One end of a 60 mm high upper buffer tank, this part joins the tank's floor, sits on a post, seals against a glass plate on either side and anchors the clamps and the cathode's contact. From the post's axis at the underside, with x pointing away from the buffer: the post's neck is 10 mm; the floor, 72 mm wide and 20 thick, ends at x = -36; on both sides a sponge gasket, 7.5 x 5 mm, comes down at x = -28 and turns into the floor 12 mm up, with the glass 0.8 mm off; M8 studs stand at x = -7, 30 mm up, each pulling up to 375 N; 5 mm guide pins stand at x = 11, 18 mm up in front and 42 behind; clamp heels bear out to x = 17; and the contact's M4 stem enters the top at x = -28. It is wetted by TBE buffer, and 300 a year are needed.

So many faces and threads meet here that one solid piece is simpler than a built-up one. I mill it from thick acrylic sheet, 53 x 72 x 60 mm, which cements to the floor.

The gasket's groove is 8 wide and 2.5 deep, for a squeeze of 34%. Its whole bend, 8 mm in radius on the centre line, lies in this block, so it meets the floor's groove on a straight. It runs out at the top, where the cutter can leave.

The M8 holes are tapped 20 deep, more than two diameters, because acrylic threads are weak. The guide pins' holes are 5.1 mm and 11 deep, for bonding. They sit low on one face and high on the other, so one shape of clamp plate fits both sides. The post's hole is 10.5 mm. The M4 hole on top is blind, tapped 12 deep, and keeps about 6 mm of acrylic toward the buffer.

CAD program (CadQuery, mm):

```python
"""Cathode block."""

import cadquery as cq

NOTCH_W = 308
TANK_L = 414
TANK_W = 72
TANK_H = 60
BLOCK_R = 2
BLOCK_L = (TANK_L - NOTCH_W) / 2
GROOVE_W, GROOVE_DEEP, GROOVE_Z, GROOVE_R = 8, 2.5, 12, 8
POST_X = 190
NECK_HOLE = 10.5
GUIDE_X = 201
GUIDE_Z = 12
GUIDE_IN = 11
GUIDE_HOLE = 5.1
STUD_X = 183
STUD_Z = TANK_H / 2
STUD_D = 8
STUD_TAP = 20
STUD_DRILL = 23
PIN_X = 162
PIN_STUD = 4
PIN_TAP = 12
PIN_DRILL = 14
BLACK_PINS = (0,)
TAP_DRILL = {4: 3.3, 6: 5, 8: 6.8}


def blind_thread(d, tapped, drilled, point=0.3):
    """The room of a tapped hole that goes down from z = 0; the drill's point is a share of its diameter."""
    core = TAP_DRILL[d]
    return (
        cq.Workplane("XZ")
        .polyline([(0, 0), (0, -drilled - point * core), (core / 2, -drilled), (core / 2, -tapped),
                   (d / 2, -tapped), (d / 2, 0)])
        .close()
        .revolve(360, (0, 0, 0), (0, 1, 0))
    )


def seal_band(plane, width):
    """Half of the gasket's U, from the middle of the tank's lower edge."""
    bend_x = NOTCH_W / 2
    bend_z = GROOVE_Z + GROOVE_R
    outer = GROOVE_R + width / 2
    inner = GROOVE_R - width / 2
    return (
        plane.moveTo(0, bend_z - outer)
        .lineTo(bend_x, bend_z - outer)
        .tangentArcPoint((bend_x + outer, bend_z), relative=False)
        .lineTo(bend_x + outer, TANK_H)
        .lineTo(bend_x + inner, TANK_H)
        .lineTo(bend_x + inner, bend_z)
        .tangentArcPoint((bend_x, bend_z - inner), relative=False)
        .lineTo(0, bend_z - inner)
        .close()
    )


pins = BLACK_PINS

p = (
    cq.Workplane("XY", origin=(NOTCH_W / 2 - POST_X, 0, 0))
    .box(BLOCK_L, TANK_W, TANK_H, centered=(False, True, False))
    .edges("|Z and >X")
    .fillet(BLOCK_R)
    .faces(">Z")
    .workplane(origin=(0, 0, 0))
    .hole(NECK_HOLE)
)

for side in (-1, 1):
    y = side * TANK_W / 2
    face = cq.Workplane("XZ", origin=(-POST_X, y, 0))
    groove = seal_band(face, GROOVE_W).extrude(side * GROOVE_DEEP)
    stud = (
        blind_thread(STUD_D, STUD_TAP, STUD_DRILL)
        .rotate((0, 0, 0), (1, 0, 0), -90 * side)
        .translate((STUD_X - POST_X, y, STUD_Z))
    )
    guide = (
        cq.Workplane("XZ", origin=(GUIDE_X - POST_X, y, STUD_Z + side * GUIDE_Z))
        .circle(GUIDE_HOLE / 2)
        .extrude(side * GUIDE_IN)
    )
    p = p.cut(groove).cut(stud).cut(guide)

for y in pins:
    p = p.cut(blind_thread(PIN_STUD, PIN_TAP, PIN_DRILL).translate((PIN_X - POST_X, y, TANK_H)))

result = p
```
